During neck traction, two upright supports hold the patient's head from either side of the neck. Design one; both are the same. Dimensions are from its upright axis.

- It stands on a flat steel slide and is held by a steel core, 16 mm in diameter and 50 mm high. The slide is 56 mm wide, centred on the axis, and reaches 24 mm toward the feet and 89 mm toward the head end.
- The pair pulls with 147 N, half on each, toward the head end.
- With the slides fully in, the axes are 124 mm apart and a 48 mm wide pad lies between the supports. Each slide moves outward 36 mm.
- Necks up to 130 mm wide must fit.
- A clamp screw with a 20 mm head stands 79 mm toward the head end, 18 mm outward when the slide is fully in.
- It touches skin and hair and is wiped between patients.
- Quantity: 720 a year.

Soft contact matters most here, with the steel core taking the bending. I choose polyurethane foam moulded with a closed skin, which can be wiped and has no seam against the neck. At 720 a year a simple mould is worthwhile.

The horn is 108 mm high, built from oval sections that shrink steadily upward. It therefore leaves the mould without undercuts. The foot is 120 × 72 mm. It clears the pad between the horns by 2 mm. Only its middle rests on the slide: it overhangs by 8 mm at each side and, as it reaches 52 mm toward the feet, by 28 mm there. The overhang is a soft edge and adds no support.

At 39 mm up, the horn is 52 mm thick across the table. Fully open, the axes are 196 mm apart, which leaves 144 mm for the neck.

A 16 mm hole, 50 mm deep, takes the core, which is glued in. The upper 58 mm is solid foam, so no steel lies close under the rounded top.

CAD program (CadQuery, mm):

```python
"""Neck horn."""

import cadquery as cq

HORN_CORE = 16
HORN_CORE_LONG = 50
HORN_ROWS = [(0, -8, 60, 36), (8, -7, 59, 35), (20, 0, 50, 30), (39, 2, 45, 26), (67, 0, 38, 22), (91, -2, 31, 18), (103, -2, 22, 13), (108, -2, 10, 6)]  # z, x, half length, half width


rows = [
    cq.Workplane("XY", origin=(x, 0, z)).ellipse(long, wide).val()
    for z, x, long, wide in HORN_ROWS
]
horn = cq.Workplane(obj=cq.Solid.makeLoft(rows))

core = cq.Workplane("XY").circle(HORN_CORE / 2).extrude(HORN_CORE_LONG)

result = horn.cut(core)
```
